Design the upper front cover of a white guide robot, 300 a year. Heights are above the floor.

- It runs from 224 mm to the top at 1,071. It meets the rear cover at a seam that leans back 7° from its foot. Half widths there: 231 mm at the foot, 212 at 580, 198 at 880.
- A black panel, 384 x 820 x 2 mm with round ends, is taped (0.5 mm) to the front. It leans back 20°; its middle is 671 up and 63 ahead of the seam's foot.
- Behind the panel, from its middle: touch glass 315 x 545 centred; camera glass 16 mm across, 344 up; a lit crescent 300 wide, 349 to 388 down on the centreline, with tips that rise to 287 down.
- A docking receiver, 10 mm nose, looks out on the centreline at 263.
- M4 countersunk screws into padded tabs, 13 mm ahead of the seam, at heights 345, 568 and 896, both sides.
- Push on the face: 100 N. Wiped wet daily.

A cover 847 mm tall at 300 a year suits vacuum forming: one simple mould, then routing and drilling. I use flame-retardant ABS, 4 mm thick once formed and 6 on the flat face. Over the mould the sheet stretches from about 0.34 m² to 0.58, so 4 mm all over would take about 7 mm. The seam lies at the widest section and the walls draw in 2.6° from it, so the part leaves its mould forward.

The panel lies in a recess 2 mm deep, with 0.6 mm of play round its edge. Cutting that into a 4 mm wall would leave 2 mm behind a face that people push. A floor that thickens only from the panel's edge inward would still be 2 mm thick all round that edge. Without help from panel or glass, 100 N beside the glass opening would bend it there to about 6 x 0.51 x 100 / 2² = 76 MPa, and ABS yields near 40. So the inside lies 6 mm behind the outer face right out to the flanks, and the recess is routed 2 mm into it. That leaves 4 mm at the edge, and 19 MPa. With 6 mm over the face's 0.29 m² and 4 mm over the other 0.29, the sheet must then start at about (0.29 x 6 + 0.29 x 4) / 0.34 = 8.5 mm. So it takes a 9 mm sheet: 7 mm would leave the other walls only about 2 mm thick. An 8 mm radius runs round the flat face.

The glass opening is 318 x 548 mm, 1.5 mm clear all round, and the crescent's has 0.5 mm. The camera glass gets an 18 mm hole. The receiver's 10 mm hole is flared to 15 mm. The thick face reaches down behind it, to a height of about 260, and would foul the receiver's 14 mm collar, 5 mm behind the skin, by up to 1.7 mm. So a 16 mm seat is counterbored there from inside, 4.5 mm under the skin. Six countersunk holes take the screws. There is no other hole: one above the panel would open upward, where a wet cloth can press water in.

CAD program (build123d, mm):

```python
"""Front shell. Its face backs the whole panel, but for the touch glass, the crescent and the camera."""

import functools
import math
from collections import namedtuple
from build123d import *

WALL = 4  # formed ABS
DRAFT = 2.6  # of the front and rear covers, at their seam
SEAM_TILT = 7  # the seam of the upper shells leans back
SEAM_GAP = 0.6
PAST_SEAM = 16  # how far a skin runs on behind its seam, as trim
SHELL_Z = 224
Skin = namedtuple("Skin", "rows side tilt")
FRONT_SHELL = Skin((
    (190, 231, 213, 2.35), (224, 231, 214, 2.4), (280, 229, 216, 2.65), (345, 226, 228, 3.1), (400, 222, 240, 3.3),
    (480, 217, 255, 3.5), (580, 212, 272, 3.6), (700, 208, 272, 3.6), (800, 204, 245, 3.6), (880, 198, 205, 3.4),
    (940, 187, 167, 3.2), (985, 169, 131, 2.9), (1020, 139, 96, 2.6), (1045, 102, 64, 2.4), (1060, 67, 38, 2.3),
    (1071, 10, 5, 2.25)), -1, SEAM_TILT)
REAR_SHELL = Skin((
    (190, 231, 273, 2.25), (224, 231, 268, 2.25), (280, 229, 259, 2.25), (345, 226, 247, 2.3), (400, 222, 236, 2.3),
    (480, 217, 220, 2.35), (580, 212, 199, 2.4), (700, 208, 174, 2.4), (800, 204, 153, 2.4), (880, 198, 136, 2.4),
    (940, 187, 120, 2.35), (985, 169, 103, 2.3), (1020, 139, 81, 2.3), (1045, 102, 58, 2.25), (1060, 67, 38, 2.25),
    (1071, 10, 5, 2.25)), 1, SEAM_TILT)
PANEL_TILT = 20
PANEL = Plane((0, -63, 671), (1, 0, 0), (0, -math.cos(math.radians(PANEL_TILT)), math.sin(math.radians(PANEL_TILT))))
PANEL_QUARTER = [(192, 0), (191, 100), (186, 200), (173, 290), (150, 341), (112, 376), (60, 401), (0, 410)]
PANEL_PLAY = 0.6
RECESS = 2  # routed into the flat face, which is thicker than the other walls by as much
RIM_R = 8
SEAM = Plane((0, 0, SHELL_Z), (1, 0, 0), (0, -math.cos(math.radians(SEAM_TILT)), math.sin(math.radians(SEAM_TILT))))


def row_at(rows, share):
    """The row at that share of the way up, on a smooth curve through the given rows."""
    run = [0]
    for low, high in zip(rows, rows[1:]):
        run.append(run[-1] + math.dist(low[:2], high[:2]))
    rates = [[(b - a) / (end - start) for a, b in zip(low, high)] for low, high, start, end in zip(rows, rows[1:], run, run[1:])]
    slopes = [rates[0]]
    for k in range(1, len(rows) - 1):
        weight = (run[k + 1] - run[k]) / (run[k + 1] - run[k - 1])
        slopes.append([a * weight + b * (1 - weight) for a, b in zip(rates[k - 1], rates[k])])
    slopes.append(rates[-1])
    k = min(max(sum(start <= share * run[-1] for start in run) - 1, 0), len(rows) - 2)
    step = run[k + 1] - run[k]
    t = (share * run[-1] - run[k]) / step
    return [(1 + 2 * t) * (1 - t) ** 2 * a + t * (1 - t) ** 2 * step * p + t * t * (3 - 2 * t) * b + t * t * (t - 1) * step * q
            for a, b, p, q in zip(rows[k], rows[k + 1], slopes[k], slopes[k + 1])]


def crown(skin, share):
    """How much of the draft falls upright: none on the flanks, all at the top of the dome."""
    return share ** 8 if skin.tilt else 0


def skin_point(skin, share, turn):
    """A point of the outer skin; turn runs from 0 at the seam on the +x side to 180 on the -x side."""
    z, half, reach, fullness = row_at(skin.rows, share)
    across, out = math.cos(math.radians(turn)), math.sin(math.radians(turn))
    radius = (abs(across) ** fullness + abs(out) ** fullness) ** (-1 / fullness)
    y = reach * radius * out
    lean = y * math.tan(math.radians(DRAFT))
    seam = (z - SHELL_Z) * math.tan(math.radians(skin.tilt))
    return Vector((half - lean) * radius * across, seam + skin.side * y, z - lean * crown(skin, share))


def skin_normal(skin, share, turn):
    point = skin_point(skin, share, turn)
    along, up = skin_point(skin, share, turn + 0.01) - point, skin_point(skin, share + 0.0001, turn) - point
    return along.normalized().cross(up.normalized()).normalized() * skin.side


def bisect(rising, low, high):
    for _ in range(30):
        middle = (low + high) / 2
        low, high = (low, middle) if rising(middle) > 0 else (middle, high)
    return low


def on_skin(skin, x, z):
    """The plane that touches the skin at that place: its x is level, its z points out."""
    share = bisect(lambda s: row_at(skin.rows, s)[0] - z, 0, 1)
    turn = bisect(lambda t: x - skin_point(skin, share, t).X, 0, 180)
    normal = skin_normal(skin, share, turn)
    return Plane(skin_point(skin, share, turn), Vector(0, 0, 1).cross(normal), normal)


@functools.cache
def skin_body(skin, depth=0):
    """The half body that lies that deep under the skin, lofted through level sections."""
    levels, spots = (48 if skin.tilt else 14), 28
    sections = []
    for level in range(levels + 1):
        places = [(level / levels, 180 * k / spots) for k in range(spots + 1)]
        points = [skin_point(skin, *place) - skin_normal(skin, *place) * depth for place in places]
        flare = PAST_SEAM * math.tan(math.radians(DRAFT))
        rise = flare * crown(skin, level / levels)
        if level in (0, levels):
            points = [Vector(p.X, p.Y, points[0].Z - rise * abs(p.Y - points[0].Y) / PAST_SEAM) for p in points]
        corners = [points[-1], points[-1] + (-flare, -skin.side * PAST_SEAM, rise), points[0] + (flare, -skin.side * PAST_SEAM, rise), points[0]]
        sections.append(Wire([Edge.make_spline(points, parameters=list(range(spots + 1))), *map(Edge.make_line, corners, corners[1:])]))
    return Solid.make_loft(sections)


def panel_outline(grow=0):
    """The panel's edge, moved out by grow."""
    half = PANEL_QUARTER + [(-x, y) for x, y in PANEL_QUARTER[-2::-1]]
    edge = Edge.make_spline([Vector(p) for p in half + [(x, -y) for x, y in half[-2:0:-1]]], periodic=True)
    points = [edge.position_at(k / 64) + edge.tangent_at(k / 64).cross(Vector(0, 0, 1)) * grow for k in range(64)]
    return Wire([Edge.make_spline(points, periodic=True, parameters=list(range(65)))])


def front_body(depth=0, recess=0):
    """The front half with its flat face and rounded rim; the face lies deeper than the rest by recess."""
    flat = PANEL.offset(-depth - recess)
    body = skin_body(FRONT_SHELL, depth).split(flat, keep=Keep.BOTTOM)
    return body.fillet(RIM_R - depth, body.faces().filter_by(flat).sort_by(SortBy.AREA)[-1].edges())


def cover(skin, outside, inside, low, high=None):
    """The wall between two bodies, trimmed at its seam and at its level edges."""
    seam = SEAM if skin.tilt else Plane.XZ
    cuts = [(seam.offset(-skin.side * SEAM_GAP / 2), Keep.TOP if skin.side < 0 else Keep.BOTTOM), (Plane.XY.offset(low), Keep.TOP)]
    cuts += [(Plane.XY.offset(high), Keep.BOTTOM)] if high else []
    walls, ends = [], []
    for body in (outside, inside):
        for plane, keep in cuts:
            body = body.split(plane, keep=keep)
        flats = body.faces().filter_by(GeomType.PLANE)
        ends.append([min(flats, key=lambda face: abs(plane.to_local_coords(face.center()).Z)) for plane, _ in cuts])
        walls += [face for face in body.faces() if face not in ends[-1]]
    rims = [rim for outer, inner in zip(*ends) for rim in (outer - inner).faces()]
    return Solid(Shell(walls + rims)).fix()


GLASS, GLASS_R, GLASS_PLAY = (315, 545), 3, 1.5  # the touch glass runs on under the panel, and is sealed to it all round
SMILE_TOP, SMILE_BOTTOM = (-156, 193), (-222, 166)  # the crescent's arcs: centre up the panel, radius
SMILE_TIP_R = 5.5
SMILE_PLAY = 0.5
EYE_Z, EYE_D, EYE_SINK = 263, 10, 15
EYE_SEAT = (16, 4.5)  # room for the receiver's collar, cut from inside: across, and how deep under the skin it starts
FACE_LENS_UP = 344
FACE_GLASS_HOLE = 18
CLEAR = {3: 3.4, 4: 4.5, 5: 5.5, 6: 6.6}  # ISO 273 clearance holes
SINK = {4: 9.4, 6: 13.6}  # countersinks for ISO 10642 heads
SHEET_T = 2
CROSSBAR_UP = (136, 360, 690)
TAB_SCREW = 14
TAB_TAPERS = dict(zip(CROSSBAR_UP, (3, 3, 8)))
PAD_T = 3
PAD_SQUEEZE = 0.3
PAD_HOLES = 26
FLANKS = [Rot(0, 0, 0), Rot(0, 0, 180)]  # the +x side and the -x side


def on_seam(x, up, back):
    return SEAM.from_local_coords((x, up, -back))


def bore(place, diameter, depth, sink=0, above=3):
    """A hole along the place's -z in the piece in hand, countersunk if asked."""
    mouth = [(sink / 2 + above, above), (diameter / 2, (diameter - sink) / 2)] if sink else [(diameter / 2, above)]
    section = Face(Wire.make_polygon([(r, 0, z) for r, z in [(0, above), *mouth, (diameter / 2, -depth), (0, -depth)]]))
    add(place * Solid.revolve(section, 360, Axis.Z), mode=Mode.SUBTRACT)


def skin_bore(place, diameter, sink):
    """A countersunk hole through a cover; its cone is a spline."""
    depth = (sink - diameter) / 2
    cone = Solid.make_cone(diameter / 2 - 0.5, sink / 2 + 2, depth + 2.5, Plane.XY.offset(-depth - 0.5))
    add(place * cone.transform_geometry(Matrix()), mode=Mode.SUBTRACT)
    bore(place, diameter, 2 * WALL)


def after_bend(start, angle, thickness):
    """The plane of a flange's inner face. start lies on the sheet's inner face: x along the bend, y off the edge, z into the fold."""
    fold = start.location * Pos(0, 0, thickness) * Rot(angle, 0, 0) * Pos(0, 0, -thickness)
    return Plane(fold)


def flank_x(skin, z):
    """Half the body's width at a cover screw, beside the seam."""
    share = bisect(lambda s: row_at(skin.rows, s)[0] - z, 0, 1)
    seam = skin_point(skin, share, 0).Y
    return skin_point(skin, share, bisect(lambda t: abs(skin_point(skin, share, t).Y - seam) - PAD_HOLES / 2, 0, 90)).X


def tab_x(front, rear, z):
    """Where a tab's outer face lies, under the cover and its squeezed pad."""
    return round((flank_x(front, z) + flank_x(rear, z)) / 2 - WALL - PAD_T + PAD_SQUEEZE, 1)


def crossbar_tab(up):
    """The start of the bend at a crossbar's +x end; the bar's underside is z = 0 and its tabs hang down."""
    start = Plane((0, 0, 0), (0, 1, 0), (0, 0, -1))
    screw = after_bend(start, 90 - TAB_TAPERS[up], SHEET_T).from_local_coords((0, TAB_SCREW, -SHEET_T))
    return Plane((tab_x(FRONT_SHELL, REAR_SHELL, on_seam(0, up + screw.Z, 0).Z) - screw.X, 0, 0), start.x_dir, start.z_dir)


def pad_place(flange, down, thickness=SHEET_T):
    """On the tab's outer face, with z pointing out."""
    return flange.location * Pos(0, down, -thickness) * Rot(0, 180, 0)


def cover_screws(pads, skin):
    """The heads of one cover's screws: in line with the pads' holes, level with the skin."""
    heads = []
    for pad in pads:
        hole = max((pad * Pos(x, 0, 0) for x in (-PAD_HOLES / 2, PAD_HOLES / 2)), key=lambda place: skin.side * place.position.Y)
        heads.append(hole * Pos(0, 0, round(flank_x(skin, hole.position.Z) - abs(hole.position.X), 1)))
    return heads


CROSSBARS = [Pos(on_seam(0, up, 0)) * Rot(-SEAM_TILT, 0, 0) for up in CROSSBAR_UP]
SHELL_PADS = [bar * flank * pad_place(after_bend(crossbar_tab(up), 90 - TAB_TAPERS[up], SHEET_T), TAB_SCREW)
              for bar, up in zip(CROSSBARS, CROSSBAR_UP) for flank in FLANKS]
EYE = on_skin(FRONT_SHELL, 0, EYE_Z).location
FACE_GLASS_AT = PANEL.location * Pos(0, FACE_LENS_UP, -RECESS)


def glass_opening():
    with BuildSketch() as opening:
        RectangleRounded(GLASS[0] + 2 * GLASS_PLAY, GLASS[1] + 2 * GLASS_PLAY, GLASS_R + GLASS_PLAY)
    return opening.sketch


def smile(grow=0, lift=0):
    """The crescent, moved out by grow, with its lower arc lifted."""
    with BuildSketch() as crescent:
        with Locations((0, SMILE_BOTTOM[0] + lift)):
            Circle(SMILE_BOTTOM[1] + grow)
        with Locations((0, SMILE_TOP[0])):
            Circle(SMILE_TOP[1] - grow, mode=Mode.SUBTRACT)
        fillet(crescent.vertices(), SMILE_TIP_R + grow)
    return crescent.sketch


with BuildPart() as shell:
    add(cover(FRONT_SHELL, front_body(), front_body(WALL, RECESS), SHELL_Z))
    with BuildSketch(PANEL.offset(-RECESS)):
        add(Face(panel_outline(PANEL_PLAY)))
    extrude(amount=WALL, mode=Mode.SUBTRACT)
    with BuildSketch(PANEL):
        add(glass_opening())
        add(smile(SMILE_PLAY))
    extrude(amount=-2 * WALL, mode=Mode.SUBTRACT)
    bore(FACE_GLASS_AT, FACE_GLASS_HOLE, 2 * WALL)
    skin_bore(EYE, EYE_D, EYE_SINK)
    bore(EYE * Pos(0, 0, -EYE_SEAT[1]), EYE_SEAT[0], 2 * WALL, above=0)
    for head in cover_screws(SHELL_PADS, FRONT_SHELL):
        skin_bore(head, CLEAR[4], SINK[4])

result = shell.part
```
